- Holds the inner ring of a thrust bearing on the spinning shaft of a screw actuator, which bends the hip or knee of a humanoid robot.
- Datum: the bearing's front face. The shaft has an M35×1 outside thread that starts 1 mm behind this face and ends 6 mm in front of it.
- Bearing: 35 × 55 × 10 mm. The inner ring's face reaches out to 41.4 mm diameter; the outer ring stands still.
- A fixed cap surrounds the place, with a bore of 42 mm that is 7 mm deep from the datum.
- Thrust of up to 8.2 kN either way, at up to 4,000 rpm.
- Greased and closed in.
- A fitter tightens it from the front with a hand tool, before the cap goes on. The screw's rod, 15 mm thick, already stands out of the shaft's middle.
- 400 a year.

The cap leaves a ring-shaped space, so this is a plain threaded ring, turned from 42CrMo4. It is 6 mm high, which uses all the thread and stays 1 mm short of the cap's floor.

The outside is 40 mm. That keeps it within the inner ring's 41.4 mm, so it can't touch the standing ring, and leaves 1 mm to the cap all round. Between its chamfers it bears on about 224 mm², so 8.2 kN presses with 37 MPa.

There is no room for a hexagon or for holes in the rim. A slot 3 mm wide and 1.2 mm deep runs across the front face instead, and takes a tubular two-pronged spanner, which passes over the rod. Below it 4.8 mm of thread stay whole. Thread locker alone can't keep the ring on its shoulder as the thrust reverses: the nut must clamp it with more than 8.2 kN. Tightened to 50 N m, it clamps with 8.4 kN at a friction of 0.15 and 10.4 kN at 0.12, and the locker keeps it from turning back. Clamp and thrust together, at most 18.6 kN, press on the ring with 83 MPa.

Each prong then pushes with 1.3 kN on 2.9 mm² of the slot's flank, or 460 MPa. So the steel must be quenched and tempered, with a yield strength of at least 650 MPa.

The part in CadQuery (millimetres):

```python
"""Retaining nut 70."""

import cadquery as cq

d = 70
main = (35, 55, 10)
lock = 6

nut = (
    cq.Workplane("XY")
    .circle((main[0] + 5) / 2)
    .circle(main[0] / 2)
    .extrude(lock)
    .faces("<Z or >Z")
    .edges()
    .chamfer(0.3)
)

slot = cq.Workplane("XY").workplane(offset=lock - 1.2).rect(2 * d, 3).extrude(1.2)

result = nut.cut(slot)
```
